Needed: 80 bearing housings a year, one for each outer end of the sludge screws in an underwater dredging head.

Datum: the outer face of the head's 6 mm steel end plate, outward positive.
- The plate has a 66.5 mm hole and six M6 threads on an 80 mm circle.
- The ball bearing is 25 × 52 × 15 mm and lies from −7 to +8 mm. Its outer ring stands still.
- Inboard of it sits a mud seal, 47 mm outside and 10 mm wide, on a 30 mm shaft.
- An end cap bolts on at +10 mm with the same six screws, and seals with an O-ring of 52 × 2 mm. Its spigot reaches in to the bearing.
- The screw's end turns at −27 mm.
- The welded head may place the shaft up to 1.25 mm off the hole's centre; the housing must follow the shaft.
- Radial load 3 kN, water pressure 1 bar, oil inside.

Bearing and seal must share one axis, so both seats are bored in one turned piece. It is 304, since sludge washes round it and its seal faces must not rust.

The body is 64 mm across in the plate's 66.5 mm hole, and the six holes are 8.5 mm for M6 screws. Both leave 1.25 mm any way, so the housing finds the shaft's place before it is tightened. Friction then holds it: 6 × 6 kN × 0.15 = 5.4 kN, against 3 kN of load.

A 96 mm flange, 10 mm thick, carries the screw holes. The body reaches to −21 mm, 6 mm short of the turning screw.

Inside, the bearing's seat is 51.99 mm, a light press, and ends on a 43 mm shoulder at −7 mm. The seal goes in from the other side, into a 47 mm bore up to the same shoulder. At the outer face a counterbore 57.4 mm wide and 1.6 mm deep squeezes the 2 mm O-ring by 20 %.

CAD program (CadQuery, mm):

```python
"""End housing."""

import cadquery as cq

MUD_SEAL = (47, 10)
END_PILOT, END_FLANGE, END_PCD = 64, 96, 80
END_FLOAT = 1.25
END_HOLE = 6 + 2 * END_FLOAT
GLAND_DEEP = 1.6
GLAND_WIDE = 2.7
BEARINGS = {6004: (20, 27, 42, 12), 6205: (25, 33.6, 52, 15), "NJ305": (25, 38, 62, 17)}  # bore, inner ring, outside, width


def half_section(*points):
    """The half section of a round piece about z, from (diameter, z) pairs."""
    return cq.Workplane("XZ").polyline([(d / 2, z) for d, z in points]).close()


def o_ring_seat(inside):
    """The diameter of the counterbore that takes an O-ring."""
    return inside + 2 * GLAND_WIDE


BEARING_SEAT = BEARINGS[6205][2] - 0.01  # M7
END_HOUSING = [(MUD_SEAL[0], -20.5), (MUD_SEAL[0] + 1, -21), (END_PILOT - 2, -21), (END_PILOT, -20), (END_PILOT, 0), (END_FLANGE, 0), (END_FLANGE, 10), (o_ring_seat(52), 10), (o_ring_seat(52), 10 - GLAND_DEEP),
               (52.6, 10 - GLAND_DEEP), (BEARING_SEAT, 8.1), (BEARING_SEAT, -7), (43, -7), (43, -10.5), (MUD_SEAL[0], -10.5)]

housing = half_section(*END_HOUSING).revolve(360, (0, 0, 0), (0, 1, 0))
holes = cq.Workplane("XY").polarArray(END_PCD / 2, 0, 360, 6).circle(END_HOLE / 2).extrude(10)

result = housing.cut(holes)
```
